Wanted: the main deck of a quadcopter, 400 a year, light. Arms are clamped under it; electronics and camera sit on it. Datum: centre of the boards, x forward, y left, mm.

- M3 screws from below find their thread here at (±15.25, ±15.25), where they run on up through the boards, and at (±26, ±20).
- Smaller boards: M2 at (±10, ±10).
- Posts 5 mm across, held by M3 from below, at (±34, ±10), (-95.5, ±11.5) and (85.5, ±16.5).
- Transmitter: a 30.5 mm M3 and a 20 mm M2 square, both centred on x = -62.
- Two upright camera cheeks of 2.5 mm sheet, inner faces 19 mm apart. Each has two feet 6 mm long and 2.8 deep, centred on x = 75 and 92, and must stay put while the aircraft is open.
- Each arm pushes up with about 200 N near (±34, ±21), over 11 mm.

Nearly everything bolts to this deck, so I make it one flat plate, 3 mm carbon-epoxy, drilled and routed in one set-up. The arm's push acts 7 mm outside the line from its screw to the nearest post, which gives 200 x 7 / 16.5 = 85 MPa on an 11 mm strip. The sheet's 600 MPa holds only along its fibres. With those along x and y, the strip bends at about 39° to them, where twill bears only some 110 MPa. So it holds, but by a factor of 1.3; the deck on both sides of the strip, left out of this sum, adds to that.

Threads cut in 3 mm laminate would strip, so the eight threaded places are 4.2 mm holes for steel press nuts. The other M3 holes are 3.2 mm and the M2 holes 2.2 mm.

The cheeks' slots are 2.7 mm wide, so sheet a little over size still enters. They grip lengthwise instead: the outer ends of each pair are 22.94 mm apart, for feet that span 23.00. Those ends are square, with round reliefs in the corners, because a cutter cannot leave a sharp one.

The outline, about 201 x 52 mm, is wide at the arms and posts and narrow between them. Windows on the centreline save mass. A 7 mm hole and two small ones behind the camera are there for leads and a tie.

The model, in build123d:

```python
"""Middle plate."""

from build123d import *

CORNERS = [(-1, -1), (1, -1), (1, 1), (-1, 1)]  # motors 1 to 4: rear right, front right, front left, rear left
SIDES = (-1, 1)
MIDDLE_T = 3
CAMERA_T = 2.5
M3_CLEAR = 3.2
M2_CLEAR = 2.2
NUT_HOLE = 4.2
STACK, SMALL_STACK = 30.5, 20  # standard board patterns
RADIO_X = -62  # middle of the video transmitter's patterns
CLAMP_SCREW = (26, 20)
TAIL_POST, WAIST_POST, NOSE_POST = (-95.5, 11.5), (34, 10), (85.5, 16.5)
CENTRE_WINDOW_R = 8
MIDDLE_EDGE = [
    (-97.5, 5, 2), (-101.5, 9, 2), (-99.5, 17, 3), (-92.5, 18, 3), (-89, 13, 3), (-84, 13, 3), (-80, 19, 3), (-74.5, 19, 3),
    (-70, 13, 4), (-56, 13, 4), (-50, 19.5, 3), (-43, 19.5, 3), (-38.5, 17.5, 3), (-27.5, 26.5, 4), (-12, 20, 10), (12, 20, 10),
    (27.5, 26.5, 4), (39.5, 16.5, 5), (76, 16, 2), (79, 22.5, 3), (85, 25.5, 4), (95, 22, 4), (99.5, 14, 3), (99.5, 7.5, 2), (94, 4, 2),
]
MIDDLE_WINDOWS = [[(-92, 6, 2.5), (-81, 6.5, 2.5)], [(-73, 4, 2.5), (-55, 4, 2.5)], [(62, 6, 3), (78, 6, 3)]]
LEAD_HOLE_X, LEAD_HOLE_D, TIE_HOLE = 49, 7, (56, 5)
CAMERA_BAY = 19  # standard micro camera
FOOT_TABS = (75, 92)
TAB_L = 6
TAB_RELIEF = 1.2
TAB_PLAY, TAB_GRIP = 0.2, 0.06  # play across a slot, for sheet as it is sold; the press fit over the outer ends of the two foot tabs


def rounded(corners):
    """A polygon whose corners are (x, y, radius)."""
    with BuildSketch() as shape:
        Polygon(*[c[:2] for c in corners], align=None)
        for x, y, radius in corners:
            if radius:
                fillet(shape.vertices().sort_by_distance((x, y, 0))[0], radius)
    return shape.sketch


def both_sides(half):
    """The corners of an outline that is symmetric about the x axis, from those at +y, rear to front."""
    return [(x, -y, r) for x, y, r in half] + half[::-1]


def pair(x, y):
    return [(x, side * y) for side in SIDES]


def four(x, y):
    return [(a * x, b * y) for a, b in CORNERS]


def square(size, x=0):
    return [(x + a, b) for a, b in four(size / 2, size / 2)]


END_POSTS = pair(*TAIL_POST) + pair(*NOSE_POST)
POSTS = four(*WAIST_POST) + END_POSTS
CAMERA_Y = (CAMERA_BAY + CAMERA_T) / 2


def foot_slot():
    """The slot of a camera plate's front foot tab: square at +x, where it grips the tab between two corner reliefs, and round at -x."""
    end, width = (TAB_L - TAB_GRIP) / 2, CAMERA_T + TAB_PLAY
    with BuildSketch() as slot:
        with Locations((-TAB_RELIEF / 2, 0)):
            SlotCenterToCenter(TAB_L - TAB_RELIEF, width)
        with Locations((end - TAB_RELIEF, 0)):
            SlotCenterToCenter(width, 2 * TAB_RELIEF, 90)
        split(bisect_by=Plane.YZ.offset(end), keep=Keep.BOTTOM)
    return slot.sketch


with BuildPart() as plate:
    with BuildSketch():
        add(rounded(both_sides(MIDDLE_EDGE)))
        for window in MIDDLE_WINDOWS:
            add(rounded(both_sides(window)), mode=Mode.SUBTRACT)
        Circle(CENTRE_WINDOW_R, mode=Mode.SUBTRACT)
        with Locations((LEAD_HOLE_X, 0)):
            Circle(LEAD_HOLE_D / 2, mode=Mode.SUBTRACT)
        for x, angle in zip(FOOT_TABS, (180, 0)):
            with Locations(*pair(x, CAMERA_Y)):
                add(foot_slot(), rotation=angle, mode=Mode.SUBTRACT)
    extrude(amount=MIDDLE_T)
    with Locations(*square(STACK), *four(*CLAMP_SCREW)):
        Hole(NUT_HOLE / 2)
    with Locations(*POSTS, *square(STACK, RADIO_X)):
        Hole(M3_CLEAR / 2)
    with Locations(*square(SMALL_STACK), *square(SMALL_STACK, RADIO_X), *pair(*TIE_HOLE)):
        Hole(M2_CLEAR / 2)

result = plate.part
```
